At the end of its return an air cylinder's piston, a flat disc 24.5 mm across, must land softly at up to 500 mm/s and then rest under 412 N. The bumper sits in a recess of the end cap: from the floor, z = 0, the recess is 20 mm across up to z = 1.8, then 19 mm up to the cap's face at z = 3, and the disc must stop at z = 4. A 12.5 mm collar on the disc passes 4 mm into the middle, where a 14.5 mm bore brings the air, and at least 8 mm² must stay open from there to the disc's face while it rests. It has to stay in without glue; 8,000 a year, 0 to 60 °C, greased air.

It must be elastic, resist grease and snap into an undercut, so I mould it in TPU.

It is a ring 19 outside, 14.5 inside and 4 high. The bore matches the air passage and leaves 1 mm round the collar. The foot is 20 across and 1.8 high, and its lower 1 mm is ramped, so it squeezes through the 19 mm mouth and springs out by 0.5 a side.

A plain ring would shut the air in when the disc rests on it. Four radial notches, 3 wide and 1.5 deep, cross the top face. Only the 1 mm above the cap is open to the outside, which gives 4 × 3 × 1 = 12 mm². The face left for the disc is about 91 mm², so 412 N presses on it with 4.5 MPa. The ring gives a little under this load, so the area left open at rest has to be tested, and so does its life at full speed.

The model, in CadQuery:

```python
"""Inner bumper."""

import cadquery as cq

EDGE = 0.2
BUMPER_D = 19
BUMPER_ID = 14.5
BUMPER_H = 4
BUMPER_FOOT_D, BUMPER_FOOT_H, BUMPER_LEAD = 20, 1.8, 1  # snaps into the end cap's recess
NOTCH_W, NOTCH_DEPTH = 3, 1.5  # let the air onto the piston's face


def section(*points):
    """Half section of a round piece about z, from (diameter, z) points."""
    return cq.Workplane("XZ").polyline([(d / 2, z) for d, z in points]).close()


bumper = section(
    (BUMPER_ID, 0),
    (BUMPER_D - EDGE, 0),
    (BUMPER_FOOT_D, BUMPER_LEAD),
    (BUMPER_FOOT_D, BUMPER_FOOT_H),
    (BUMPER_D, BUMPER_FOOT_H),
    (BUMPER_D, BUMPER_H),
    (BUMPER_ID, BUMPER_H),
).revolve(360, (0, 0, 0), (0, 1, 0))

notches = (
    cq.Workplane("XY", origin=(0, 0, BUMPER_H - NOTCH_DEPTH))
    .polarArray(BUMPER_D / 2, 0, 360, 4)
    .rect(BUMPER_D / 2, NOTCH_W)
    .extrude(NOTCH_DEPTH)
)

result = bumper.cut(notches)
```
